This part is the moving wrist of a welding robot: it swings in a fork and holds the motor that twists the torch. Datum: centre of the bend axis (y); x toward the tool, z up, mm.

- Two bearings 50 × 65 × 7 on fixed trunnions, outer faces at y ±29. The fork's cheeks are at ±31.
- Reducer cup, +y side: seat y 18.5, bore 11, six M5 on a 19 circle, two 3 mm dowels at z ±10.75; 70 N m peak.
- Twist axis: along x, z 30. Motor from x 57.5 to 129.5; its flange is 60 square and 5.5 thick, its body round, 60 across back to x 77.5, and behind that its encoder is 36 across, with the plugs below it. Its plate: 82 register, face x 133, eight M4 on 92, one 4 mm dowel.
- Two motor leads enter through the −y trunnion and are tied to a mount on one M4 screw, at x 16, y 2, z 0.
- Bend zero: a 3 mm gauge pin through the +y cheek enters the barrel's face at x −36, z 0.
- Folded 120° up, the fork leaves a radius of 48 round the twist axis.
- Load 180 N at x 285.
- Spatter; 1,200 yearly.

A barrel across the bend axis and a motor housing along the twist axis, 30 mm apart, run into each other as one hollow casting. It is A356, sand cast and treated to T6, because the bend motor lifts every gram of it.

One core shapes both the motor's well and the cable way to the −y side, so the leads never leave the part. The housing is 92 mm across with an 8 mm wall, 2 mm inside the room that the fork leaves. Only the front grows to a 102 mm ring, which the M4 screws on their 92 mm circle need.

The barrel is faced to 58 mm, 2 mm from each cheek. The bearing seats are bored 0.012 mm tight, so the outer rings stay put and only the inner ones slide on the trunnions.

On the drive side a small raised pilot centres the reducer's cup. Screws and dowels together take the bending torque.

The part in CadQuery (millimetres):

```python
"""Wrist body."""

import cadquery as cq

TWIST_Z = 30
DRAFT = 1.5
STOCK = 2.5  # on cast faces that are machined
LEAD_IN = 0.5
PLAY = 0.04  # off the diameter of a pilot
TIGHT = 0.012  # of the ring of a ball bearing that turns against its load (k5, M6); the other ring is a push fit
PITCH = {4: 0.7, 5: 0.8}
TAP_DRILL = {4: 3.3, 5: 4.2}
SET_DEPTH = 21.5
SET_BOSS_PCD = 19
SET_BORE = 11
CUP_SCREW, CUP_PIN, CUP_PIN_L, CUP_PIN_OUT, CUP_PINS = 5, 3, 12, 3.3, [(0, -10.75), (0, 10.75)]  # six screws and two dowels in the cup's boss
BEND_BEARING = (50, 65, 7)
NOSE_DOWEL = (4, 16, 10)
BEND_GAUGE = 3
TRUNNION_PCD = 72
SPLINE_Y = 40
WRIST_BARREL_R, WRIST_HALF, WRIST_R, WRIST_RING, WRIST_FACE, WRIST_PCD = 41, 29, 46, 102, 133, 92
WRIST_BORE = 82
CUP_Y, WRIST_MOUNT = SPLINE_Y - SET_DEPTH, (16, 2, 0)
NOSE_PIN = (0, WRIST_PCD / 2)


def outline(*corners):
    """A sketch from corners (x, y) or (x, y, radius)."""
    sketch = cq.Sketch().polygon([c[:2] for c in corners + corners[:1]])
    for x, y, *radius in corners:
        if radius:
            corner = cq.selectors.NearestToPointSelector((x, y, 0))
            sketch = sketch.reset().vertices(corner).fillet(radius[0])
    return sketch.reset()


def turned(*profile):
    """A solid of revolution about the twist axis from corners (radius, x)."""
    return (
        cq.Workplane("YX", origin=(0, 0, TWIST_Z))
        .placeSketch(outline(*profile))
        .revolve(360, (0, 0, 0), (0, 1, 0))
    )


def side(y):
    """The plane at y on which a sketch reads as (x, z); it looks toward -y."""
    return cq.Workplane("XZ", origin=(0, y, 0))


def facing_y(y):
    """The plane at y that looks toward +y."""
    return cq.Workplane(cq.Plane((0, y, 0), (1, 0, 0), (0, 1, 0)))


def tapped(spots, size, depth):
    """Blind threads at the spots, with the tap drill's room below them."""
    r, core, end = size / 2, TAP_DRILL[size] / 2, -depth - 2.5 * PITCH[size]
    tool = (
        cq.Workplane("XZ")
        .polyline([(0, 0), (r, 0), (r, -depth), (core, -depth), (core, end), (0, end - 0.6 * core)])
        .close()
        .revolve(360, (0, 0, 0), (0, 1, 0))
        .val()
    )
    return spots.eachpoint(lambda loc: tool.moved(loc), True)


def wrist_shell():
    """The outside of the twist motor's housing, in the wrist's frame."""
    r, rim = WRIST_R, WRIST_RING / 2
    return turned(
        (0, 52), (22, 54, 10), (r, 84, 22), (r, WRIST_FACE - 22, 10),
        (rim, WRIST_FACE - 14, 3), (rim, WRIST_FACE + 1.5), (0, WRIST_FACE + 6),
    )


def wrist_body():
    barrel = (
        side(0)
        .circle(WRIST_BARREL_R)
        .extrude(WRIST_HALF + STOCK, taper=DRAFT)
        .mirror("XZ", union=True)
    )
    arm = (
        side(0)
        .placeSketch(outline((-22, 0, 12), (10, -36, 12), (52, -12, 30), (100, -12, 12), (100, 68, 12), (76, 68, 40), (-12, 36, 12)))
        .extrude(WRIST_HALF - 1, taper=DRAFT)
        .faces("<Y").edges().fillet(10)
        .mirror("XZ", union=True)
    )
    return wrist_shell().union(barrel).union(arm)


def wrist_room():
    """The twist motor's well and the cable way to the bend axis"""
    well = turned((0, 54), (21, 54), (21, 68), (38, 82, 6), (38, WRIST_FACE + 60), (0, WRIST_FACE + 62))
    cable_way = (
        side(WRIST_MOUNT[1])
        .placeSketch(outline((-24, -22, 20), (20, -22, 10), (50, -5, 10), (60, 40), (-24, 22, 18)))
        .extrude(WRIST_MOUNT[1] + 17)
    )
    passage = side(22).placeSketch(outline((38, -4), (90, -4), (90, 40), (38, 36))).extrude(44)
    return well.union(cable_way).union(passage)


def machine_nose(body):
    # front face and plate pilot
    r, rim, top = WRIST_BORE / 2, WRIST_RING / 2 + 4, WRIST_FACE + STOCK + 1
    front = turned(
        (0, WRIST_FACE - 16), (r, WRIST_FACE - 16), (r, WRIST_FACE - LEAD_IN),
        (r + LEAD_IN, WRIST_FACE), (rim, WRIST_FACE), (rim, top), (0, top),
    )
    face = cq.Workplane("YZ", origin=(WRIST_FACE, 0, TWIST_Z))
    # nose threads
    threads = tapped(face.polarArray(WRIST_PCD / 2, 22.5, 360, 8), 4, 10.5)
    # nose dowel hole
    d, length, out = NOSE_DOWEL
    dowel = face.pushPoints([NOSE_PIN]).circle(d / 2).extrude(out - length)
    return body.cut(front).cut(threads).cut(dowel)


def machine_barrel(body):
    # barrel face, cup well and bearing seat, at both ends
    r, rim = (BEND_BEARING[1] - TIGHT) / 2, WRIST_BARREL_R + 3
    seat, floor, top = WRIST_HALF - BEND_BEARING[2], WRIST_HALF - BEND_BEARING[2] - 1.5, WRIST_HALF + STOCK + 1
    end = (
        cq.Workplane("XY")
        .polyline([
            (0, floor), (30, floor), (30, seat), (r, seat), (r, WRIST_HALF - LEAD_IN),
            (r + LEAD_IN, WRIST_HALF), (rim, WRIST_HALF), (rim, top), (0, top),
        ])
        .close()
        .revolve(360, (0, 0, 0), (0, 1, 0))
    )
    body = body.cut(end).cut(end.mirror("XZ"))

    # cup seat, around the pilot that is left standing
    cup = facing_y(CUP_Y)
    body = body.cut(cup.circle(24).circle((SET_BORE - PLAY) / 2).extrude(2))
    # cup threads
    body = body.cut(tapped(facing_y(CUP_Y).polarArray(SET_BOSS_PCD / 2, 0, 360, 6), CUP_SCREW, 11))
    # cup dowel holes
    body = body.cut(facing_y(CUP_Y).pushPoints(CUP_PINS).circle(CUP_PIN / 2).extrude(CUP_PIN_OUT - CUP_PIN_L))
    # zero hole
    body = body.cut(facing_y(WRIST_HALF).pushPoints([(-TRUNNION_PCD / 2, 0)]).circle(BEND_GAUGE / 2).extrude(-6))
    # cable way
    body = body.cut(side(-floor).circle(24).extrude(-5))
    # mount thread
    x, y, z = WRIST_MOUNT
    return body.cut(tapped(side(y).pushPoints([(x, z)]), 4, 8))


def make_wrist_body():
    body = wrist_body().cut(wrist_room())
    return machine_barrel(machine_nose(body))


result = make_wrist_body()
```
